- Closes a toy's gearbox and carries the shafts' upper ends. 300,000 a year.
- Datum: x from the output axis towards the motor; z up from the motor's front face. Sizes in mm.
- Case rim at z 5: 21.4 wide round the output axis, 23 at the motor, cut off at x 40.65. Screws of 2.2 at (−8.3, −8.3) and (41, 0).
- Greased acetal output journal, 4.6 across, to z 6.2.
- Steel gear pins, 1.5 across: at x 11.25 to z 7.6; at x 21.25 to z 9.1.
- Wheel at x 21.25: 16.5 across, hub to z 7.55.
- Motor at x 31.25: boss 6.1 across and 1.6 high, pinion to z 7.4, shaft 2 across to z 9. Centre it and stop it moving forward.
- Outside, a wall with sockets must locate the gearbox: 3.1 round at (−7.5, 0), slots 3.25 × 4 at (35.5, ±7); mouths z 6.25, floors z 9.1.
- Peak output torque: 65 mN·m.

The lid has to locate three shafts and the motor at once, so one moulding does it all. Polyamide suits the acetal journal, because unlike plastics run better together. The bore is 4.8 mm, for 0.2 mm of play.

The plate is 1.2 mm thick on the case rim. The big wheel stands above that rim, so a blister rises over it with its roof at z 7.7 and 0.4 mm of room round the teeth. Small bosses, 4 mm across, take the pin ends.

A collar reaches down round the motor's boss and ends 0.05 mm from the motor's face, which centres the motor and stops it moving forward. The wheel's room is cored straight down, so the collar is open on that side and the mould needs no slide.

Three 3 mm pegs, 2.7 mm long, enter the wall's sockets. The round one locates, and the slots let the polyamide swell. The torque reaction is only 65 / 43 = 1.5 N at the far pegs.

The model, in CadQuery:

```python
"""Gear lid."""

import math
import cadquery as cq

DRAFT, RIB_DRAFT = 0.7, 0.6
FIT = 0.1  # gap at each face of a trapped piece
RUN = 0.25  # play on the diameter of a plain bearing
LEAD_IN = 0.3  # chamfer on pegs and bores
SMALL_CLEAR = 2.4
SMALL_BOSS = 4.4
MODULE = 0.5
SHIFT = 0.5
STAGES = [(8, 32), (8, 32), (9, 36)]  # teeth of pinion and wheel, from the motor on
SECOND_X = MODULE * sum(STAGES[2]) / 2
FIRST_X = SECOND_X + MODULE * sum(STAGES[1]) / 2
MOTOR_X = FIRST_X + MODULE * sum(STAGES[0]) / 2
CASE_T = 1.2
AXLE_END_R = 10.7
CASE_R = 11.5
CASE_RIM = 5
BLISTER_Z = 7.7
CASE_END = 9.4
CASE_SCREWS = [(-8.3, -8.3), (41, 0)]  # at the ends, within the case's width
CASE_PEGS, CASE_PEG_D = [(-7.5, 0), (35.5, -7), (35.5, 7)], 3
GEAR_PIN_D, GEAR_PIN_L, GEAR_PINS = 1.5, 14, [(FIRST_X, -4.9), (SECOND_X, -6.4)]  # place and lower end
JOURNAL_D = 4.6
LID_TOP = CASE_RIM + CASE_T
DC_MOTOR_SHAFT = 2
DC_MOTOR_BOSS = 6.1


def post(x, d, start, end):
    """A boss, d across at start; it grows toward end."""
    long = abs(end - start)
    return cq.Workplane(
        obj=cq.Solid.makeCone(
            d / 2,
            d / 2 + long * math.tan(math.radians(DRAFT)),
            long,
            cq.Vector(x, 0, start),
            cq.Vector(0, 0, math.copysign(1, end - start)),
        )
    )


def hole(x, d, start, end):
    """A hole with a lead-in at its mouth."""
    deep = end - start
    profile = [(0, -0.2), (d / 2 + LEAD_IN + 0.2, -0.2), (d / 2, LEAD_IN), (d / 2, deep), (0, deep)]
    return cq.Workplane("XZ", origin=(x, 0, start)).polyline(profile).close().revolve(360, (0, 0), (0, 1))


def tip_radius(stage):
    return MODULE * (STAGES[stage][1] / 2 + 1 - SHIFT)


def case_plate():
    lean = math.asin((CASE_R - AXLE_END_R) / MOTOR_X)
    (x0, y0), (x1, y1) = [
        (x - r * math.sin(lean), r * math.cos(lean)) for x, r in ((0, AXLE_END_R), (MOTOR_X, CASE_R))
    ]
    plate = (
        cq.Workplane("XY", origin=(0, 0, CASE_RIM))
        .moveTo(x0, -y0)
        .lineTo(x1, -y1)
        .threePointArc((MOTOR_X + CASE_R, 0), (x1, y1))
        .lineTo(x0, y0)
        .threePointArc((-AXLE_END_R, 0), (x0, -y0))
        .close()
        .extrude(CASE_T)
    )
    end = MOTOR_X + CASE_END
    plate = plate.intersect(
        cq.Workplane("XY").box(end + 20, 40, 20, centered=(False, True, False)).translate((-20, 0, 0))
    )
    ears = (
        cq.Workplane("XY", origin=(0, 0, CASE_RIM))
        .pushPoints(CASE_SCREWS)
        .circle(SMALL_BOSS / 2 - 0.1)
        .extrude(CASE_T)
    )
    return plate.union(ears)


def blister(grow):
    """The room for the first wheel and the motor's pinion."""
    return (
        cq.Sketch()
        .push([(FIRST_X, 0)])
        .circle(tip_radius(0) + 0.4 + grow)
        .reset()
        .push([(MOTOR_X, 0)])
        .circle(DC_MOTOR_BOSS / 2 + 0.05 + grow)
        .reset()
        .clean()
    )


def make_gear_lid():
    """Its open collar centres the motor's boss and stops the motor moving forward."""
    top = BLISTER_Z + CASE_T
    lid = case_plate()
    lid = lid.union(
        cq.Workplane("XY", origin=(0, 0, LID_TOP)).placeSketch(blister(CASE_T)).extrude(top - LID_TOP)
    )
    lid = lid.union(post(MOTOR_X, DC_MOTOR_BOSS + 2.8, 0.05, CASE_RIM))
    for x, end in GEAR_PINS:
        lid = lid.union(post(x, 4, end + GEAR_PIN_L + 1.1, LID_TOP))
    pegs = (
        cq.Workplane("XY", origin=(0, 0, LID_TOP))
        .pushPoints(CASE_PEGS)
        .circle(CASE_PEG_D / 2)
        .extrude(top - LID_TOP)
        .faces(">Z")
        .edges()
        .chamfer(LEAD_IN)
    )
    lid = lid.union(pegs)

    lid = lid.cut(
        cq.Workplane("XY", origin=(0, 0, BLISTER_Z))
        .placeSketch(blister(0))
        .extrude(-(BLISTER_Z + 1), taper=-RIB_DRAFT)
    )
    for (x, end), mouth in zip(GEAR_PINS, (BLISTER_Z, CASE_RIM)):
        lid = lid.cut(hole(x, GEAR_PIN_D + 0.05, mouth, end + GEAR_PIN_L + FIT))
    for at, d in [
        ((0, 0), JOURNAL_D + RUN - 0.05),
        ((MOTOR_X, 0), DC_MOTOR_SHAFT + 0.6),
        *((at, SMALL_CLEAR) for at in CASE_SCREWS),
    ]:
        lid = lid.cut(cq.Workplane("XY").center(*at).circle(d / 2).extrude(15))
    return lid


result = make_gear_lid()
```
